Lower front shell of a drone's nose, 3,000 a year, in sun, spray and grit.

Coordinates: airframe centreline, x aft, z up from the frame's underside. The upper cover's edge runs from x = -517, z = 95 (half width 74) down to x = -416, z = 59 (half width 192), then level to x = -390. Electronics slide in from behind.

- Deck above, underside at z = -2.5. Tapping screws 4.2 x 13 come down from its top at (-406, ±70).
- A 260 g radar hangs below, top face at z = -26, on M4 screws from the deck at (-452, ±32). Its 3 mm lead comes down through the deck at (-458, -7) into its top face.
- Camera lenses, 16 mm, at y = 0 and ±24, z = 56, front at x = -511; they need a free view.
- M8 studs of antenna and service socket through the floor: (-408, -124), (-452, -88).
- A lead drops through at (-412, 0).

ASA keeps its strength and colour in sunlight, and 3,000 shells a year suit injection moulding. The wall is 2.5 mm throughout.

The top edge follows the upper cover's line, and the side facets lean 4 to 7°, which gives the mould its draft. The floor is flat at z = -26 so that the radar seats on it, and the lower front slopes back. The rear is cut open so that the shell slides on over the deck and its electronics.

The radar shouldn't hang on thin plastic. Two hollow posts fill the space between floor and deck, so its screws clamp radar, post and deck together. Two more posts are cored for the tapping screws.

The radar's lead has its own hole in the floor, 8.4 mm at (-458, -7), as wide as the other lead's. Without it, 2.5 mm of plastic would bar the lead's way and the radar couldn't be connected.

The camera looks through a window of about 79 x 23 mm that widens outward. It faces forward, across the mould's pull, and needs a slide.

The model, in CadQuery:

```python
"""Chin."""

import math
import cadquery as cq

DECK_T = 2.5
STUD_HOLE = 8.4
COVER_WALL, COVER_SIDE, COVER_FOOT = 2.5, 192, 74
NOSE_TIP, NOSE_CORNER = (-517, 74, 95), (-416, COVER_SIDE, 59)
NOSE_LAND = [(NOSE_TIP[0] + 0.5, y, NOSE_TIP[2]) for y in (0, NOSE_TIP[1])]  # for the gate
NOSE_SEAM = [(-560, 95), (-517, 95), (-416, 59), (-389, 59), (-372, 75), (-350, 75), (-340, 90), (-322, 86), (-278, COVER_FOOT), (-130, COVER_FOOT)]
CHIN_FLOOR, CHIN_REAR, CAMERA_Z = -26, -390, 56
CHIN_SCREWS, RADAR_SCREWS = [(-406, -70), (-406, 70)], [(-452, -32), (-452, 32)]
WHIP_AT = (-408, -124)
PLUG_AT = (-452, -88)
RADAR_LEAD = (-458, -7)


def cones(spots, d0, start, d1, end):
    cone = cq.Solid.makeCone(d0 / 2, d1 / 2, end - start, cq.Vector(0, 0, start))
    return cq.Workplane("XY").pushPoints(spots).eachpoint(lambda loc: cone.moved(loc))


def faceted(facets, inside, shrink, r):
    """A convex body from the facets of its right half, moved inward by shrink, with edges of radius r."""
    body = cq.Workplane("XY").box(1600, 1600, 1600)
    for corners in facets:
        for side in (1, -1):
            a, b, c = (cq.Vector(x, side * y, z) for x, y, z in corners)
            normal = (b - a).cross(c - a).normalized()
            normal = normal * math.copysign(1, normal.dot(cq.Vector(*inside) - a))
            if side > 0 or abs(normal.y) > 1e-6:
                plane = cq.Plane(origin=a + normal * (shrink + r), normal=normal)
                body = body.intersect(cq.Workplane(plane).rect(6000, 6000).extrude(6000))
    body = body.solids()
    return body.union(body.shell(r))


def wall(a, b, lean):
    """The facet through a and b that leans from upright; to the left of a-b going up, if positive."""
    u, v = a[1] - b[1], b[0] - a[0]
    across = 100 * math.tan(math.radians(lean)) / math.hypot(u, v)
    return a, b, (a[0] + u * across, a[1] + v * across, a[2] + 100)


def under(seam):
    """All that lies below a cover's seam."""
    return (
        cq.Workplane("XZ")
        .polyline([*seam, (seam[-1][0], -120), (seam[0][0], -120)])
        .close()
        .extrude(260, both=True)
    )


def chin_form(shrink=0):
    facets = [wall((NOSE_TIP[0], 0, NOSE_TIP[2]), NOSE_TIP, 4), wall(NOSE_TIP, NOSE_CORNER, 5), wall(NOSE_CORNER, (CHIN_REAR, *NOSE_CORNER[1:]), 7),
              wall((CHIN_REAR, 0, 59), (CHIN_REAR, 99, 59), -3), ((-513, 0, 36), (-513, 60, 36), (-476, 60, CHIN_FLOOR)),
              wall(*NOSE_LAND, 0.8), ((0, 0, CHIN_FLOOR), (0, 9, CHIN_FLOOR), (9, 9, CHIN_FLOOR)), ((0, 0, 125), (0, 9, 125), (9, 9, 125))]
    return faceted(facets, (-450, 0, 40), shrink, 6 - shrink)


def camera_window():
    front = cq.Sketch().rect(86, 30).vertices().fillet(10).reset()
    back = cq.Sketch().rect(78, 22).vertices().fillet(6).reset()
    return (
        cq.Workplane("YZ", origin=(-560, 0, CAMERA_Z))
        .placeSketch(front, back.moved(cq.Location(cq.Vector(0, 0, 52))))
        .loft(ruled=True)
    )


rear_opening = (
    cq.Workplane("YZ", origin=(CHIN_REAR - 10, 0, 0))
    .polyline([(-160, -DECK_T - 3), (160, -DECK_T - 3), (176, 70), (-176, 70)])
    .close()
    .extrude(15)
)
floor_holes = (
    cq.Workplane("XY", origin=(0, 0, CHIN_FLOOR))
    .pushPoints([WHIP_AT, PLUG_AT, RADAR_LEAD, (-412, 0)])
    .circle(STUD_HOLE / 2)
    .extrude(COVER_WALL)
)

result = (
    chin_form()
    .cut(chin_form(COVER_WALL))
    .intersect(under(NOSE_SEAM))
    .cut(rear_opening)
    .cut(camera_window())
    .union(cones(CHIN_SCREWS + RADAR_SCREWS, 9.2, CHIN_FLOOR + 1, 8.4, -DECK_T))
    .cut(cones(CHIN_SCREWS, 3.1, CHIN_FLOOR + COVER_WALL, 3.5, -DECK_T))
    .cut(cones(RADAR_SCREWS, 4.5, CHIN_FLOOR, 5, -DECK_T))
    .cut(floor_holes)
)
```
